If a palletizing robot's waist overruns its 180° at full speed, this part must stop it, and may be scrapped in doing so. It tilts 13° to either side on a 25 mm dowel that lies radially, 60 mm above the base's underside and 320 mm from the waist axis. A lug on the turning frame, its lower edge at height 350, pushes it over; the base supports it up to an edge at height 180, over which it may bend by about 30° before the lug slips past. The swing brings 11.4 kJ, of which the motor's brake takes 2.8. Room ends at height 392, under the turning deck, and lies between radii of 265 and 390 mm, including the base's walls around it; above height 367 it starts at 280, outside the frame's pinion pocket. Yearly need: 800, plus spares.

The pin has to absorb 11.4 - 2.8 = 8.6 kJ once, so it should bend and not spring back or crack. I take normalised S355 round bar, which is tough and cheap to replace.

At 69.85 mm diameter the full plastic moment is 69.85³ / 6 × 325 MPa = 18.5 kN m. Over 30°, or 0.52 rad, that absorbs 9.7 kJ. A 63.5 mm bar would take only 7.3 kJ. The force at the lug, 170 mm above the supporting edge, is about 110 kN.

The bar is 355 mm long. Its top stands at height 385 when upright, 35 mm above the lug's lower edge. As the pin tilts, its top corner rises to 387, still below the limit of 392.

A 25.4 mm cross hole, 30 mm from the lower end, lets the pin tilt freely on its dowel. It lies well below the edge where the bar bends. Sawing and one drilled hole finish the shape.

The model, in OpenSCAD:

```openscad
// Stop pin. The frame's lug tips it over, so that the waist reaches 180 degrees from both sides. An overrun bends it, and it is then changed.
//
// z = 0 is the dowel's axis, 60 above the base's underside; the dowel lies along y.

$fn = 96;

STOP_PIN_D = 69.85;
STOP_PIN_Z = [-30, 325];
STOP_DOWEL = 25;

function length_of(span) = span[1] - span[0];

module stop_pin_hole() {
    rotate([90, 0, 0])
        cylinder(d = STOP_DOWEL + 0.4, h = STOP_PIN_D + 1, center = true);
}

difference() {
    translate([0, 0, STOP_PIN_Z[0]])
        cylinder(d = STOP_PIN_D, h = length_of(STOP_PIN_Z));
    stop_pin_hole();
}
```
